A robot's gripper hangs from its wrist spindle by this part. Datum: the wrist axis, and the joint face to the gripper at z = 0; angles are from x.

- Above, at z = 20: the spindle's end, 56 mm diameter. It has a 24 mm spigot 3 mm long, six M8 threads on a 40 mm circle from 30°, and a 6 mm dowel at (20, 0).
- Below: the gripper's face with a 63 mm bore, six M10 threads on a 125 mm circle from 30°, and an 8 mm dowel at (62.5, 0).
- A cable drum stands on top, on three 12 mm feet with M4 screws, 37 mm from the axis at 30°, 150° and 270°.
- Two leads pass 62 mm from the axis at 60° and 120°, in grommets for 16 mm holes.
- Load: 1.2 kN hanging, 550 N m of tilt and 250 N m of torque.
- 60 a year.

Two bolt circles on one axis make this a turned part. The hard point is the small one: on the 40 mm circle, 550 N m of tilt pulls 4 × 550 / (6 × 0.04) ≈ 9.2 kN on the worst M8. That is about half the preload of a common 8.8 screw, and C45 bears the heads.

The disc is 150 mm across and 12 mm thick at the rim, where the M10 screws pass. Inside about 100 mm it rises to 20 mm, to meet the spindle and give the drum's M4 threads 11 mm.

The 24 mm bore, the 63 mm spigot and the joint face are turned in one chucking, so the gripper runs true to the spindle. The spigot is 4 mm long with 0.07 mm of play. The M8 heads bear on its end, inside the gripper's bore.

Dowel holes set the angle. The 16 mm lead holes lie midway between M10 screws. Blackening protects the fits without building up on them.

The part in build123d (millimetres):

```python
"""Tool flange."""

import functools
import math
from build123d import *

UP = (0, 0, 1)
PX = (1, 0, 0)
PY = (0, 1, 0)


def ring_of(d, count, first=0.0):
    """Points evenly spaced on a bolt circle."""
    turns = [math.radians(first + 360 * k / count) for k in range(count)]
    return [(d / 2 * math.cos(a), d / 2 * math.sin(a)) for a in turns]


PITCH = {3: 0.5, 4: 0.7, 5: 0.8, 6: 1.0, 8: 1.25, 10: 1.5, 12: 1.75, 16: 2.0}
CLEAR = {3: 3.4, 4: 4.5, 5: 5.5, 6: 6.6, 8: 9, 10: 11, 12: 13.5, 16: 17.5}
SLIP = 0.07
LEAD_IN = 1
TOOL_D = 150
TOOL_T = 12
TOOL_LAND_D = 100
TOOL_H = 20
TOOL_SPIGOT_D = 63
TOOL_SPIGOT_L = 4
TOOL_BOLTS, TOOL_DOWEL, TOOL_DOWEL_D = ring_of(125, 6, 30), (62.5, 0), 8
HUB_BORE = 24
HUB_BOLTS = ring_of(40, 6, 30)
HUB_DOWEL = (20, 0)
HUB_DOWEL_D = 6
DRUM_FEET = ring_of(74, 3, 30)
WAY_R, WAY_D, WAY_ANGLES = 62, 16, (60, 120)  # the hose's and the signal cable's ways through the tool flange
LEAD_WAYS = [ring_of(2 * WAY_R, 1, a)[0] for a in WAY_ANGLES]


def at(x=0.0, y=0.0, z=0.0, up=UP, along=None):
    """The place whose z axis is up and whose x axis is along."""
    return Location(Plane((x, y, z), x_dir=along or (PY if abs(up[0]) > 0.9 else PX), z_dir=up))


def outline(*points, mode=Mode.ADD):
    """A polygon through these corners, whichever way round they run."""
    area = sum(a[0] * b[1] - b[0] * a[1] for a, b in zip(points, points[1:] + points[:1]))
    Polygon(*(points if area > 0 else points[::-1]), align=None, mode=mode)


def half_section(points):
    """A turned piece's section, from (radius, z) corners."""
    with BuildSketch(Plane.XZ) as section:
        outline(*points)
    return section.sketch


def tap_drill(d):
    return {8: 6.8, 12: 10.2}.get(d, d - PITCH[d])


def drill_depth(d, depth):
    return depth + 3 * PITCH[d]


@functools.cache
def blind_tap(d, depth):
    core, drilled = tap_drill(d) / 2, drill_depth(d, depth)
    with BuildPart() as hole:
        revolve(half_section([(0, 0), (d / 2, 0), (d / 2, -depth), (core, -depth), (core, -drilled), (0, -drilled - 0.6 * core)]), Axis.Z)
    return hole.part


def tapped(d, depth, places):
    """Blind tapped holes, each going down the z axis of its place."""
    hole = blind_tap(d, depth)
    with Locations(*places):
        add(hole, mode=Mode.SUBTRACT)


def bored(d, depth, places):
    with Locations(*places):
        Cylinder(d / 2, depth, align=(Align.CENTER, Align.CENTER, Align.MAX), mode=Mode.SUBTRACT)


def bore_line(r, z0, z1):
    """A bore from z0 up to z1, with a lead-in at each end."""
    return [(r + LEAD_IN, z0), (r, z0 + LEAD_IN), (r, z1 - LEAD_IN), (r + LEAD_IN, z1)]


def spigot_line(d, z, length):
    """A spigot that slips into a bore of diameter d, from its root at z to its chamfered tip."""
    r, tip = (d - SLIP) / 2, z + length
    return [(r, z), (r, tip - math.copysign(0.5, length)), (r - 0.5, tip)]


TOOL_LINE = [*spigot_line(TOOL_SPIGOT_D, 0, -TOOL_SPIGOT_L)[::-1], (TOOL_D / 2, 0), (TOOL_D / 2, TOOL_T), (TOOL_LAND_D / 2 + 3, TOOL_T), (TOOL_LAND_D / 2, TOOL_H)]
DRUM_TAPS = (4, 11, [at(x, y, TOOL_H) for x, y in DRUM_FEET])

with BuildPart() as flange:
    revolve(half_section([*TOOL_LINE, *bore_line(HUB_BORE / 2, -TOOL_SPIGOT_L, TOOL_H)[::-1]]), Axis.Z)
    bored(CLEAR[8], TOOL_H + TOOL_SPIGOT_L, [at(x, y, TOOL_H) for x, y in HUB_BOLTS])
    bored(HUB_DOWEL_D, TOOL_H + TOOL_SPIGOT_L, [at(*HUB_DOWEL, TOOL_H)])
    bored(CLEAR[10], TOOL_T, [at(x, y, TOOL_T) for x, y in TOOL_BOLTS])
    bored(TOOL_DOWEL_D, TOOL_T, [at(*TOOL_DOWEL, TOOL_T)])
    bored(WAY_D, TOOL_T, [at(x, y, TOOL_T) for x, y in LEAD_WAYS])
    tapped(*DRUM_TAPS)

result = flange.part
```
